- One sheet of a stepper motor's stator stack, 78 mm high, which is also the motor's outer wall. Datum: shaft axis.
- Rotor: 53.76 mm across, 50 teeth at 7.2°, radial gap 0.12 mm. The motor steps 1.8° with two phases.
- Bore: honed to 54 mm once the sheets are stacked, which takes 0.05 mm a side.
- Windings: eight coils, one to a pole, each 4.8 mm thick at its side, over 1.2 mm liners.
- Frame: 86 mm square. M6 bolts at (±34.8, ±34.8) pass outside the stack with 12 mm washers.
- Four M4 screws run through at (-24, 38.5) and each 90° on.
- Field frequency reaches 1,667 Hz at top speed; low cost ranks above losses there.
- Sheets must hold together before winding, all the same way round.
- 1.55 million a year; the closing sheet of each stack is separate.

At 1.55 million a year this is a stamping, in 0.5 mm M400-50A. Thinner sheet would lose less at 1,667 Hz, but a 78 mm stack of 0.35 mm needs 223 sheets where this needs 156.

Eight poles stand 45° apart, which is 6.25 rotor teeth. Each pole is therefore a quarter tooth on from the last, and two phases give the 1.8° step. Every pole has six teeth at the rotor's pitch, parted by grooves 2 mm wide at the 54 mm bore. That is the honed size: the die cuts the bore at 53.9 mm, which leaves the 0.05 mm a side that honing takes. Stamped at 54 mm and then honed, it would leave a gap of 0.17 mm.

Poles are 9 mm wide. The yoke is 5.5 mm, more than the half pole of flux it carries with one phase on. The scooped corners keep that thickness and leave 6.2 mm round each M6 axis. With both phases sharing the current of a sine drive, neighbouring poles act in pairs and the yoke between two pairs carries 0.71 of a pole's peak flux. That is 6.4 mm of pole width in 5.5 mm, so the yoke then runs 16% denser than a pole at its peak.

Screw holes of 4.5 mm sit in four of the eight corner lobes. The other four hold 3 mm pegs, half-sheared by 0.25 mm, that lock sheet to sheet. A shallow notch in one edge shows a sheet laid wrong.

The model, in CadQuery:

```python
"""Stator lamination."""

import math
import cadquery as cq

M4_CLEAR = 4.5
FRAME = 86
BOLT_PITCH = 69.6
LOBE_R, SCOOP_R = 4.5, 3  # the scoops leave 6.2 round each bolt hole: an M6 head ISO 4762 with its washer
TIE_X = 24
TIE_Y = 38.5
TIES = [(-TIE_X, TIE_Y), (-TIE_Y, -TIE_X), (TIE_X, -TIE_Y), (TIE_Y, TIE_X)]
SPARE_LOBES = [(-x, y) for x, y in TIES]
SHEET_T = 0.5
MARK_X, MARK_W, MARK_H = 17, 2, 0.4  # a groove along the stack's top shows that every sheet lies the same way round
POLES, POLE_TEETH, ROTOR_TEETH = 8, 6, 50
BORE_D, TRUING_STOCK = 54, 0.05  # the stacked bore is honed to 54, so the sheet is stamped at 53.9
POLE_W, SHOE_R, SLOT_FLOOR, SLOT_MOUTH, SLOT_R = 9, 29.6, 37.5, 2.8, 0.5
GROOVE_W, GROOVE_FLOOR_W, GROOVE_H = 2, 1.5, 1.1  # between two teeth
TOOTH_PITCH, HALF_POLE = 360 / ROTOR_TEETH, 180 / POLES
LOCK_D = 3
LOCK_H = 0.25


def turned(point, degrees):
    x, y = point
    c, s = math.cos(math.radians(degrees)), math.sin(math.radians(degrees))
    return x * c - y * s, x * s + y * c


def discs(points, d, height, z=0):
    return cq.Workplane("XY", origin=(0, 0, z)).pushPoints(points).circle(d / 2).extrude(height)


def reach(edge):
    at = edge.Center()
    return max(abs(at.x), abs(at.y))


def body():
    """The motor's section: a square whose corners are scooped out for the mounting bolts."""
    lobe = TIE_X + LOBE_R
    waist = FRAME / math.sqrt(2) - lobe  # the yoke is as thick at the scoops as at the sides
    corner = [(FRAME / 2, lobe), (waist, lobe), (lobe, waist), (lobe, FRAME / 2)]
    return (
        cq.Workplane("XY")
        .polyline([turned(at, turn) for turn in range(0, 360, 90) for at in corner])
        .close()
        .extrude(SHEET_T)
        .edges("|Z")
        .filter(lambda e: reach(e) > BOLT_PITCH / 2)
        .fillet(LOBE_R)
        .edges("|Z")
        .filter(lambda e: reach(e) < BOLT_PITCH / 2)
        .fillet(SCOOP_R)
    )


def mark():
    top, floor = MARK_W / 2, MARK_W / 2 - MARK_H / math.tan(math.radians(30))
    return (
        cq.Workplane("XY", origin=(MARK_X, FRAME / 2, 0))
        .polyline([(-top, 0), (-floor, -MARK_H), (floor, -MARK_H), (top, 0)])
        .close()
        .extrude(SHEET_T)
    )


def slot_corners():
    """Half of a winding slot that lies about +x: behind the shoe, at the pole's root, in the yoke's corner."""
    c, s = math.cos(math.radians(HALF_POLE)), math.sin(math.radians(HALF_POLE))
    side = POLE_W / 2
    return [
        (SHOE_R, (SHOE_R * s - side) / c),
        (SLOT_FLOOR * c + side * s, SLOT_FLOOR * s - side * c),
        (SLOT_FLOOR / c, 0),
    ]


def mirrored(half):
    return half + [(x, -y) for x, y in half[::-1] if y]


def winding_slot():
    inner = BORE_D / 2 - 2
    mouth = cq.Workplane("XY", origin=(inner, 0, 0)).box(
        SHOE_R + 1 - inner, SLOT_MOUTH, SHEET_T, centered=(False, True, False)
    )
    return (
        cq.Workplane("XY")
        .polyline(mirrored(slot_corners()))
        .close()
        .extrude(SHEET_T)
        .edges("|Z")
        .fillet(SLOT_R)
        .union(mouth)
    )


def grooves():
    """The gaps between the teeth, cut outward from the bore."""
    radius = BORE_D / 2
    flare = (GROOVE_W - GROOVE_FLOOR_W) / 2
    corners = mirrored([(radius - GROOVE_H, GROOVE_W / 2 + flare), (radius + GROOVE_H, GROOVE_FLOOR_W / 2)])
    gaps = cq.Workplane("XY")
    for pole in range(POLES):
        for gap in range(POLE_TEETH - 1):
            angle = pole * 360 / POLES + (gap - (POLE_TEETH - 2) / 2) * TOOTH_PITCH
            gaps = gaps.polyline([turned(at, angle) for at in corners]).close()
    return gaps.extrude(SHEET_T)


sheet = (
    body()
    .cut(mark())
    .cut(cq.Workplane("XY").circle(BORE_D / 2 - TRUING_STOCK).extrude(SHEET_T))
    .cut(grooves())
)

slot = winding_slot()
for pole in range(POLES):
    sheet = sheet.cut(slot.rotate((0, 0, 0), (0, 0, 1), HALF_POLE + pole * 360 / POLES))

sheet = (
    sheet.cut(discs(TIES, M4_CLEAR, SHEET_T))
    .cut(discs(SPARE_LOBES, LOCK_D, LOCK_H))
    .union(discs(SPARE_LOBES, LOCK_D, LOCK_H, z=SHEET_T))
)

result = sheet
```
